- Seals the lid of an electrical cabinet against concrete dust and spray water.
- It is glued to a flat steel frame round an opening of 348 × 303 mm with 6 mm corner radius.
- The lid is a flat 5 mm plate. Four screws pull it down onto solid blocks, which hold it 10 mm off the frame.
- The blocks begin 186 mm from the middle, left and right. The lid's edge is 166.5 mm from the middle, above and below.
- The lid is opened for service and must seal again.
- Vibration; about 50 °C inside.
- 150 a year.

Because the blocks set the gap at 10 mm, the seal's squeeze depends on its thickness alone and not on how hard someone turns the screws. Foam 14 mm thick is pressed by 4 mm, or 29%. That takes up waviness in lid and frame, and is mild enough for the foam to spring back after the lid has been off.

The strip is 10 mm wide and starts at the opening's edge. It ends 184 mm from the middle at the sides, 2 mm short of the blocks, and 161.5 above and below, well under the lid.

I cut it from sheet as one closed ring, 368 × 323 mm outside, with corners of 6 mm radius inside and 16 outside. Tape would be cheaper, but it leaves a joint for water to find.

The part in CadQuery (millimetres):

```python
"""Lid gasket."""

import cadquery as cq

CABINET_MOUTH = (348, 303, 6)
GASKET_W, GASKET_T = 10, 14  # the lid bears on its tabs when the foam is squeezed by 29%


def cabinet_mouth(depth, wider=0):
    wide, high, corner = CABINET_MOUTH
    return (
        cq.Workplane("XY")
        .rect(wide + 2 * wider, high + 2 * wider)
        .extrude(depth)
        .edges("|Z")
        .fillet(corner + wider)
    )


gasket = cabinet_mouth(GASKET_T, GASKET_W).cut(cabinet_mouth(GASKET_T))

result = gasket
```
